Inside a UAV's tail cone we need one piece that holds both panels of the V-tail and the ventral fin. Datum: where the axes of the two front tail joiners meet on the centre plane.

- Joiners: 16 mm diameter, rising 32.5° to each side; inner ends 14 mm from the datum.
- Pins: 6 mm, same angles and inner ends, 117 mm further aft.
- Servo leads enter at the same angles, 57 mm aft, through 10 mm holes.
- Fin pegs: vertical, 10 mm, 42 and 92 mm aft; tops 29 mm below the datum.
- Joiners, pins and pegs are bonded in; nothing else keeps the pins from sliding out.
- The fuselage axis passes 6 mm below the datum and rises aft by 3.4°. The cone's inside radius is about 57 mm at 25 mm ahead and 46 mm at 135 mm aft.
- The cone's two side seams, at axis height, need a lap from there to the tail cap's lip, 207 mm aft.

Each panel lifts up to 100 N, 0.27 m outside the cone. The fin takes 100 N at landing. Motor cables pass through. Yearly need: 50.

Four slanted bores, two upright ones and a tapered outside must agree in one piece. Machining that takes many set-ups, and a mould needs several cores. Sintered PA12 gives it directly, at a volume that never repays a mould.

The body is a 1.2 mm liner bonded to the cone. Two V-shaped beams cross it, with almost 3 mm of material round the joiners and pins, and cables pass above and below them. About 38 mm of each joiner is held. The panel's 100 N acts 289 mm from the middle of that length and presses at 6 x 28,900 / (16 x 38²) = 7.5 MPa, which is modest for PA12, even if the pin takes nothing.

Bores have 0.3 mm play and end blind, as stops. For the fin, the front bore is 10.3 mm and locates; the rear one is 11 mm and takes up spacing errors.

Behind the pins only two tongues, 16 mm high, run on. They lap the side seams and end 1 mm short of the tail cap's lip.

CAD program (CadQuery, mm):

```python
"""Tail socket.

Drawn from the fuselage's nose: x to port, y aft along the fuselage axis, z square to it. The brief's datum lies at y = 1856.6, z = 5.9.
The constants for panels, pins and pegs are in the aircraft's level frame, where the datum lies at y = 1293, z = 355.
"""

import math
import cadquery as cq

BOND = 0.15  # bond line
SHELL = 1
DRAFT = 2.7  # the shells lean in from their parting
NOSE_Y, NOSE_Z, RAKE = -560, 239, 3.4  # the axis rises toward the tail
HULL = [  # station, half width, above the axis, below it, fullness above, fullness below
    (0, 0, 0, 0, 2, 2), (15, 45, 39, 32, 2.05, 2.05), (50, 83, 73, 59, 2.1, 2.1), (105, 115, 106, 81, 2.2, 2.2),
    (200, 139, 139, 101, 2.3, 2.35), (350, 154, 165, 119, 2.45, 2.5), (520, 159, 172, 134, 2.7, 2.5), (700, 159, 165, 146, 2.8, 2.5),
    (900, 153, 146, 153, 2.8, 2.5), (1065, 142, 129, 151, 2.75, 2.45), (1260, 123, 110, 134, 2.6, 2.4), (1460, 98, 92, 105, 2.4, 2.3),
    (1710, 68, 71, 70, 2.25, 2.2), (1910, 51, 56, 51, 2.1, 2.1), (2080, 42, 43, 42, 2, 2), (2120, 40, 40, 40, 2, 2)]
TAIL_SEAM = 2080

TAIL_Z, TAIL_V = 355, 32.5  # the chord plane on the centre line; the tail's dihedral
TAIL_JOINER, TAIL_PIN = 16, 6  # diameters
TAIL_JOINER_Y = 1293
TAIL_PIN_Y = 1410
TAIL_PLUG_Y = 1350
TAIL_JOINER_X = 14  # where the joiner begins
LIP, LIP_WALL = 16, 1.2  # lips of the caps and the joint frame inside the shells
SOCKET = (1832, 1992)
FIN_PEG, FIN_PEGS, FIN_PEG_TOP = 10, (1335, 1385), 326  # y, and height above the floor


def sin(angle):
    return math.sin(math.radians(angle))


def cos(angle):
    return math.cos(math.radians(angle))


def tan(angle):
    return math.tan(math.radians(angle))


def across(v):
    return cq.Vector(-v.x, v.y, v.z)


def in_body(tool):
    """A piece drawn in the level frame, brought into the fuselage's."""
    return tool.translate((0, -NOSE_Y, -NOSE_Z)).rotate((0, 0, 0), (1, 0, 0), -RAKE)


def bends(xs, ys):
    """Second derivatives of the natural spline through the points."""
    ratio, rest = [0], [0]
    for k in range(1, len(xs) - 1):
        a, b = xs[k] - xs[k - 1], xs[k + 1] - xs[k]
        pivot = 2 * (a + b) - a * ratio[-1]
        ratio.append(b / pivot)
        rest.append((6 * ((ys[k + 1] - ys[k]) / b - (ys[k] - ys[k - 1]) / a) - a * rest[-1]) / pivot)
    out = [0]
    for r, q in zip(ratio[::-1], rest[::-1]):
        out.append(q - r * out[-1])
    return out[::-1]


HULL_XS = [math.sqrt(row[0]) for row in HULL]
HULL_YS = [(ys, bends(HULL_XS, ys)) for ys in list(zip(*HULL))[1:]]


def faired(s):
    """The hull's row at a station, on a batten laid through the given rows."""
    xs, x = HULL_XS, math.sqrt(s)
    k = min(max(sum(x >= v for v in xs) - 1, 0), len(xs) - 2)
    h = xs[k + 1] - xs[k]
    t = (x - xs[k]) / h
    return [(1 - t) * ys[k] + t * ys[k + 1] - h * h * t * (1 - t) * ((2 - t) * bend[k] + (1 + t) * bend[k + 1]) / 6 for ys, bend in HULL_YS]


def steps(a, b, count):
    return [a + (b - a) * k / count for k in range(count + 1)]


def hull_point(s, angle, side):
    half, above, below, full_above, full_below = faired(s)
    high, full = (above, full_above) if side > 0 else (-below, full_below)
    c, up = cos(angle), abs(sin(angle))
    r = (abs(c) ** full + up ** full) ** (-1 / full)
    return cq.Vector((half - tan(DRAFT) * abs(high) * r * up) * r * c, s, high * r * up)


def arch_points(s, inset, side):
    """Half a section of the hull, from port over the top (or under the bottom) to starboard, the inset inside it."""
    points = []
    for angle in steps(0, 90, 8):
        half = side if angle else 1
        p = hull_point(s, angle, half)
        along = hull_point(s + 0.2, angle, half) - hull_point(s - 0.2, angle, half)
        around = hull_point(s, angle + 0.1, half) - hull_point(s, max(angle - 0.1, 0), half)
        normal = along.cross(around).normalized() * half
        level = cq.Vector(normal.x, 0, normal.z if angle else 0)
        p = p - level * (inset / level.Length ** 2)
        points.append(cq.Vector(p.x if angle < 90 else 0, s, p.z if angle else 0))
    return points + [across(p) for p in points[-2::-1]]


def ring(s, inset):
    arches = arch_points(s, inset, 1), arch_points(s, inset, -1)[::-1]
    return cq.Wire.assembleEdges([cq.Edge.makeSpline(points, parameters=list(range(len(points)))) for points in arches])


def stations(s0, s1):
    return [u * u for u in steps(math.sqrt(s0), math.sqrt(s1), max(3, round((math.sqrt(s1) - math.sqrt(s0)) * 1.1)))]


def hull(s0, s1, inset=0):
    """The solid fuselage between two stations, the inset inside its skin."""
    return cq.Workplane(obj=cq.Solid.makeLoft([ring(s, inset) for s in stations(s0, s1)]))


def make_tail_socket():
    """A liner in the tail cone that takes the tail's joiners and pins, and the fin's pegs; two tongues lap the seams as far as the tail cap."""
    end = TAIL_SEAM - LIP - 1

    room = hull(SOCKET[0] - 4, end + 4, SHELL + BOND + LIP_WALL)
    for y, d in ((TAIL_JOINER_Y, TAIL_JOINER), (TAIL_PIN_Y, TAIL_PIN)):
        x, rise, half = 80 * cos(TAIL_V), 80 * sin(TAIL_V), (d / 2 + 3) / cos(TAIL_V)
        beam = (  # a V-shaped beam
            cq.Workplane("XZ", origin=(0, y, TAIL_Z))
            .polyline([(x, rise + half), (0, half), (-x, rise + half), (-x, rise - half), (0, -half), (x, rise - half)])
            .close()
            .extrude(d / 2 + 3, both=True)
        )
        room = room.cut(in_body(beam))
    posts = (
        cq.Workplane("XY", origin=(0, 0, FIN_PEG_TOP + 3))
        .pushPoints([(0, y) for y in FIN_PEGS])
        .circle((FIN_PEG + 7) / 2)
        .extrude(-63)
    )
    room = room.cut(in_body(posts))

    tail_bores = (
        cq.Workplane("YZ", origin=(TAIL_JOINER_X, 0, 0))
        .moveTo(TAIL_JOINER_Y, 0).circle((TAIL_JOINER + 0.3) / 2)
        .moveTo(TAIL_PIN_Y, 0).circle((TAIL_PIN + 0.3) / 2)
        .extrude(80 - TAIL_JOINER_X)
        .union(cq.Workplane("YZ", origin=(30, 0, 0)).moveTo(TAIL_PLUG_Y, 0).circle(5).extrude(50))
        .rotate((0, 0, 0), (0, 1, 0), -TAIL_V)
        .translate((0, 0, TAIL_Z))
    )
    peg_bores = (
        cq.Workplane("XY", origin=(0, 0, FIN_PEG_TOP + 0.5))
        .moveTo(0, FIN_PEGS[0]).circle((FIN_PEG + 0.3) / 2)  # the front one locates
        .moveTo(0, FIN_PEGS[1]).circle((FIN_PEG + 1) / 2)
        .extrude(-60.5)
    )

    part = hull(SOCKET[0], end, SHELL + BOND).cut(room)
    for z in (LIP / 2, -80):
        part = part.cut(
            cq.Workplane("XY", origin=(-80, SOCKET[1], z))
            .box(160, end + 1 - SOCKET[1], 80 - LIP / 2, centered=False)
        )
    return (
        part
        .cut(in_body(tail_bores))
        .cut(in_body(tail_bores.mirror("YZ")))
        .cut(in_body(peg_bores))
    )


result = make_tail_socket()
```
